- **Job:** level deck in a drone's fuselage, above the payload bay. It ties two cross-frames, two wing-carrying ribs and the skin together.
- **Datum:** x from the centre plane, y aft from the leading edge of the wing's root, z up from the feet, mm. Underside at z 186.
- **Frames:** facing surfaces at y 8 and 288. Slots of 16.2 x 3.2 at x ±32 and ±70 in front, ±58 behind.
- **Skin:** outside half width 103 at y 0, 99 at y 130, 87 at y 270; 1.1 thick.
- **Ribs:** 3 thick, standing on the deck at x ±55.
- **Circuit board:** 96 x 72, corners R4, centred at y 76. It must pass up through the deck.
- **Grommets:** two at x ±16, y 26, for 12 mm holes in a 3 mm panel.
- **Payload socket:** 6 x 12, at y 235.
- **Wires** to a regulator under the deck pass between x -40 and -10, y 155 and 205.
- **Load:** shares 400 N of wing lift.
- Damp, -20 to 60 °C. 100 a year.

The grommets settle the thickness at 3 mm, and plywood of that thickness makes a stiff, light shear panel that glues to everything around it. Laser cutting gives the curved edge and all the openings in one pass; varnish keeps damp out.

The long edges follow the skin, less a bond line, and are bonded to it along the whole 280 mm. The slots outside the ribs cut the way from rib to skin over 150 mm, so lift passes straight across on the other 130 mm only. Six tabs, 16 mm wide, drop into the frames and square the assembly before the glue sets.

The board's window is 98 x 74 mm, 1 mm clear all round. Behind it, an 84 x 88 mm window passes the regulator's wires. A slot of 150 x 20 mm lies outside each rib. I keep these openings off the ribs: between the board's window and each slot a strip 17 mm wide remains, and the rib stands on it. The payload socket has a close 6.2 x 12.2 mm hole, so it is located while it is bonded.

The part in build123d (millimetres):

```python
"""Centre deck. Its underside is drawn at z = 0; in the fuselage it lies at z 186."""

import math
from build123d import *

GLUE = 0.1  # bond line
PLY = 3  # frames
HULL = [(-358, 7, 140, 154, 2), (-338, 32, 123, 171, 2.1), (-290, 62, 106, 200, 2.25), (-200, 90, 95, 234, 2.4), (-100, 101, 92, 257, 2.4),
        (0, 103, 92, 268, 2.4), (130, 99, 93, 273, 2.4), (270, 87, 103, 271, 2.35), (420, 68, 131, 266, 2.3), (570, 48, 167, 262, 2.2),
        (700, 34, 196, 262, 2.1), (800, 28, 209, 264, 2), (902, 25, 215, 265, 2)]
NOSE = HULL[0][0]
NOSE_TIP = NOSE - 1  # where the fuselage's nose would close to a point
SHELL = 1.1
BATTERY_FRAME = 5
BAY_FRAME = 288
DECK_Z = 186
TAB = 16
TAB_X = 32
LINK_Y = 26
LINK_X = 16
BOARD = (96, 72, 2)
BOARD_R = 4
BOARD_Y = 76
PAYLOAD_PLUG_Y = 235
TAIL_PLUG = (6, 12, 8)
GROMMET_HOLE = 12  # hole in the panel


def curve(points, periodic=False):
    return Edge.make_spline([Vector(p) for p in points], periodic=periodic, parameters=list(range(len(points) + periodic)))


def closed(*edges):
    """A face from curves that run head to tail, with straight lines across the gaps."""
    gaps = [Edge.make_line(a @ 1, b @ 0) if (a @ 1 - b @ 0).length > 1e-5 else None for a, b in zip(edges, edges[1:] + edges[:1])]
    return Face(Wire([e for two in zip(edges, gaps) for e in two if e]))


def hull_row(y):
    """Half width, belly, back and fullness at y, on fair curves through the rows."""
    us, u = [math.sqrt(r[0] - NOSE_TIP) for r in HULL], math.sqrt(y - NOSE_TIP)
    k = max(i for i in range(len(us) - 1) if us[i] <= u or i == 0)
    h, row = us[k + 1] - us[k], []
    t = (u - us[k]) / h
    for c in range(1, 5):
        rates = [(b[c] - a[c]) / (q - p) for a, b, p, q in zip(HULL, HULL[1:], us, us[1:])]
        slopes = [rates[0], *((a * (r - q) + b * (q - p)) / (r - p) for a, b, p, q, r in zip(rates, rates[1:], us, us[1:], us[2:])), rates[-1]]
        row.append((1 + 2 * t) * (1 - t) ** 2 * HULL[k][c] + t * (1 - t) ** 2 * h * slopes[k] + t * t * (3 - 2 * t) * HULL[k + 1][c] + t * t * (t - 1) * h * slopes[k + 1])
    return row


def hull_sizes(y, depth=0.0):
    """Half width, belly, middle, back and fullness, so deep under the outside."""
    row = hull_row(y)
    inset = [min(depth * math.hypot(1, (b - a) / 0.2), depth + 1.6) for a, b in zip(row, hull_row(y + 0.2))]
    low, high = row[1] + inset[1], row[2] - inset[2]
    return row[0] - inset[0], low, (low + high) / 2, high, row[3]


def hull_x(y, z, depth=0.0):
    half, _, mid, high, full = hull_sizes(y, depth)
    return half * max(1 - abs((z - mid) / (high - mid)) ** full, 0) ** (1 / full)


def deck_outline(front, back, z, tabs):
    """A level plate that runs out to the skin, with tabs at its ends."""
    ys = [front + (back - front) * k / 8 for k in range(9)]
    edge = [(min(hull_x(y, level, SHELL + 2 * GLUE) for level in (z, z + PLY)), y) for y in ys]
    with BuildSketch() as plate:
        add(closed(curve(edge), curve([(-x, y) for x, y in reversed(edge)])))
        with Locations(*[(side * x, y) for x, y in tabs for side in (1, -1)]):
            Rectangle(TAB, 2 * PLY)
    return plate.sketch


with BuildPart() as deck:
    with BuildSketch():
        add(deck_outline(BATTERY_FRAME + PLY, BAY_FRAME, DECK_Z, [(TAB_X, BATTERY_FRAME + PLY), (2 * TAB_X + 6, BATTERY_FRAME + PLY), (58, BAY_FRAME)]))
        with Locations((0, BOARD_Y)):
            RectangleRounded(BOARD[0] + 2, BOARD[1] + 2, BOARD_R + 1, mode=Mode.SUBTRACT)  # the board passes it
        with Locations((LINK_X, LINK_Y), (-LINK_X, LINK_Y)):
            Circle(GROMMET_HOLE / 2, mode=Mode.SUBTRACT)
        with Locations((0, PAYLOAD_PLUG_Y)):
            Rectangle(TAIL_PLUG[0] + 2 * GLUE, TAIL_PLUG[1] + 2 * GLUE, mode=Mode.SUBTRACT)
        with Locations((0, 166)):
            RectangleRounded(84, 88, 14, mode=Mode.SUBTRACT)
        with Locations((76, 100), (-76, 100)):
            SlotOverall(150, 20, rotation=90, mode=Mode.SUBTRACT)
    extrude(amount=PLY)

result = deck.part
```
